An infrared sensor warns an indoor robot of stairs by watching the floor ahead. This bracket hangs it under the base plate. Datum: midway between the mounting screws, on the plate's underside, 95 mm above the floor.

- Mounting: two M3 screws into the plate, 37 mm apart across the line of sight.
- Sensor: body 29 x 13 x 12 mm, 5 g; ears for two M3 screws 37 mm apart; two 7 mm lenses 16 mm apart that stand 2 mm out of its face.
- Aim: 10 degrees below the horizontal.
- The robot's skirt hangs 30 mm ahead, down to 36 mm below the plate. The beams must pass under it.
- Nothing may hang more than 60 mm below the plate, because the robot crosses 20 mm steps.
- Three per robot, 600 a year.

The aim depends on one angle, so I let one fold set it. The blank is laser cut from 2 mm S235, 48 mm wide, and folded so that the leg drops at 80 degrees to the foot and leans back under it. Its face then looks 10 degrees down.

The sensor sits on the back of the leg and looks out through a slot of 26 x 9 mm, which leaves at least 1 mm round the lenses. The leg is as thick as the lenses are long, so they end flush with its front face and are guarded by it.

The lenses' centres lie 37 mm below the plate. By the time the beam reaches the skirt it has dropped enough to pass under the edge by about 1 mm. Higher up, the skirt would cut it off.

The leg ends about 46 mm below the plate, inside the 60 mm allowed. The sensor's M3 screws go into threads in the leg, four turns deep, so no nuts are needed.

The part in CadQuery (millimetres):

```python
"""Cliff bracket. The foot lies under z = 0, with its screws on the x axis."""

import math
import cadquery as cq

CLIFF_PITCH = 37
CLIFF_TILT = 80
CLIFF_T, CLIFF_W, CLIFF_HEEL, CLIFF_KNEE, CLIFF_SEAT, CLIFF_LEG = 2, 48, 6, 17, 37, 46
CLEAR = {3: 3.4, 4: 4.5, 5: 5.5, 6: 6.6, 8: 9}


def cliff_seat():
    """The back of a cliff bracket's leg, where the sensor sits; z points away from the floor."""
    tilt = math.radians(CLIFF_TILT)
    along = cq.Vector(0, math.cos(tilt), -math.sin(tilt))
    back = cq.Vector(0, math.sin(tilt), math.cos(tilt))
    origin = cq.Vector(0, -CLIFF_KNEE, -CLIFF_T / 2) + along * CLIFF_SEAT + back * (CLIFF_T / 2)
    return cq.Plane(origin=origin, xDir=(1, 0, 0), normal=back)


CLIFF_EARS = [(CLIFF_PITCH / 2, 0), (-CLIFF_PITCH / 2, 0)]

t, tilt = CLIFF_T, math.radians(CLIFF_TILT)
tip = (CLIFF_LEG * math.cos(tilt) - CLIFF_KNEE, -CLIFF_LEG * math.sin(tilt) - t / 2)
dy, dz = t / 2 * math.sin(tilt), t / 2 * math.cos(tilt)
miter = t / 2 / math.tan(tilt / 2)

# The section of sheet folded along a middle line; the inside radius is one thickness.
bracket = (
    cq.Workplane("YZ")
    .polyline([
        (CLIFF_HEEL, 0),
        (-CLIFF_KNEE - miter, 0),
        (tip[0] - dy, tip[1] - dz),
        (tip[0] + dy, tip[1] + dz),
        (-CLIFF_KNEE + miter, -t),
        (CLIFF_HEEL, -t),
    ])
    .close()
    .extrude(CLIFF_W / 2, both=True)
)
bracket = bracket.edges(cq.selectors.NearestToPointSelector((0, -CLIFF_KNEE + miter, -t))).fillet(t)
bracket = bracket.edges(cq.selectors.NearestToPointSelector((0, -CLIFF_KNEE - miter, 0))).fillet(2 * t)

screws = cq.Workplane("XY").pushPoints(CLIFF_EARS).circle(CLEAR[3] / 2).extrude(-t)
sensor = (
    cq.Workplane(cliff_seat())
    .slot2D(26, 9)
    .pushPoints(CLIFF_EARS)
    .circle(3 / 2)
    .extrude(-t)
)

result = bracket.cut(screws).cut(sensor)
```
